- 1,500 a year, for the shoulder drive of a welding robot.
- It carries a servomotor's torque through the hollow middle of a reducer to three crank gears on the far side.
- All levels count from the motor's flange face.
- Motor shaft: 22 mm, ending at 55, M6 thread in its end, 6 mm key from 25 to 50.
- Crank gears: module 1.5, 48 teeth, 20°, profile shift −0.3, from 108 to 117, on three axes evenly spaced 48 mm from the shaft's.
- Lip seal in the housing: 35 × 52 × 7, from 22 to 29; the gear is pushed through it.
- Room: a 40 mm bore from 29 to 106, and an end wall at 127.
- 8.3 N m continuous, 23 N m peak, reversing, up to 4,000 rpm, in grease.

Three gears at 48 mm leave 2 × 48 / 1.5 − 48 = 16 teeth for the pinion. Sixteen would be slightly undercut, so I shift the profile by +0.3, which matches the cranks' −0.3. The teeth run from 107 to 118 and overlap the crank gears by 1 mm at each end. The three meshes share the load and balance its side force.

The shaft ends long before the teeth, so the gear has a 35 mm sleeve to 62 and then a 21 mm stem. The stem is just under the tooth root, for the hob. With its 6.6 mm hole it sees 13 MPa of torsion at peak.

One M6 × 75 screw through the stem pulls the bore's floor onto the shaft's end. Its head ends at 124, 3 mm short of the wall.

I turn it from 42CrMo4 and harden it from seal track to teeth. Bore and track are ground. A 25° cone at the sleeve's end opens the seal's lip.

The model, in CadQuery:

```python
"""L input gear."""

import math
import cadquery as cq


def polar(radius, angle):
    return radius * math.cos(angle), radius * math.sin(angle)


LEAD = 0.5  # lead-in chamfer of fits and turned edges
SEAL_RAMP = (1.5, 25)  # a seal track starts so much lower a side, under the free lip, and rises at this angle

START, END = 18, 118
SHAFT = (22, 55)  # the motor's shaft: diameter, and the level at which its bore ends
PASSAGE = 6.6
KEY_WIDE, KEY_DEPTH = 6, 2.8  # DIN 6885: in the hub
L_TRACK = (35, 62)
NECK = 21

# Involute spur teeth of 20 degrees between two levels; one tooth points along x.
MODULE, INPUT_TEETH, PINION_START = 1.5, 16, 107
PINION_SHIFT = 0.3
PLAY = 0.06  # each tooth is thinned by this share of the module
TIP = round(MODULE * (INPUT_TEETH + 2 + 2 * PINION_SHIFT), 2)

# A groove at the end of the bore, deeper than the keyway, into which the slotting tool runs out.
recess = (SHAFT[0] + 2 * KEY_DEPTH + 0.6, SHAFT[1] - 4, SHAFT[1] - 1)


def flank():
    """(radius, half the tooth's angle) from root to tip."""
    pressure, pitch = math.radians(20), MODULE * INPUT_TEETH / 2
    base, root = pitch * math.cos(pressure), TIP / 2 - 2.25 * MODULE
    backlash = round(PLAY * MODULE, 2)
    half = (MODULE * (math.pi / 2 + 2 * PINION_SHIFT * math.tan(pressure)) - backlash) / (2 * pitch) + math.tan(pressure) - pressure
    points = []
    for r in (base, 0.6 * base + 0.2 * TIP, TIP / 2):
        a = math.acos(min(1.0, base / r))
        points.append((r, half - math.tan(a) + a))
    return [(root, points[0][1] + 0.004)] + points


def gaps():
    """The space around the teeth, out to beyond their tips."""
    sketch = cq.Workplane("XY", origin=(0, 0, PINION_START)).circle(TIP / 2 + 1)
    step = 2 * math.pi / INPUT_TEETH
    for k in range(INPUT_TEETH):
        rising, falling = ([polar(r, k * step + way * a) for r, a in flank()] for way in (-1, 1))
        sketch = sketch.lineTo(*rising[0]) if k else sketch.moveTo(*rising[0])
        sketch = (
            sketch.lineTo(*rising[1])
            .threePointArc(rising[2], rising[3])
            .lineTo(*falling[3])
            .threePointArc(falling[2], falling[1])
            .lineTo(*falling[0])
        )
    return sketch.close().extrude(END - PINION_START)


track, bore = L_TRACK[0] / 2, SHAFT[0] / 2
ramp_long = SEAL_RAMP[0] / math.tan(math.radians(SEAL_RAMP[1]))

outside = [
    (track - LEAD, START),
    (track, START + LEAD),
    (track, L_TRACK[1] - ramp_long),
    (track - SEAL_RAMP[0], L_TRACK[1]),
    (NECK / 2, L_TRACK[1]),
    (NECK / 2, PINION_START),
    (TIP / 2 - LEAD, PINION_START),
    (TIP / 2, PINION_START + LEAD),
    (TIP / 2, END - LEAD),
    (TIP / 2 - LEAD, END),
]
inside = [
    (bore + LEAD, START),
    (bore, START + LEAD),
    (bore, recess[1]),
    (recess[0] / 2, recess[1]),
    (recess[0] / 2, recess[2]),
    (bore, recess[2]),
    (bore, SHAFT[1]),
    (PASSAGE / 2, SHAFT[1]),
    (PASSAGE / 2, END),
]

blank = cq.Workplane("XZ").polyline(outside + inside[::-1]).close().revolve(360, (0, 0, 0), (0, 1, 0))

keyway = cq.Workplane("XY", origin=(0, 0, START)).box(
    bore + KEY_DEPTH, KEY_WIDE, recess[1] + 1 - START, centered=(False, True, False)
)

result = blank.cut(gaps()).cut(keyway)
```
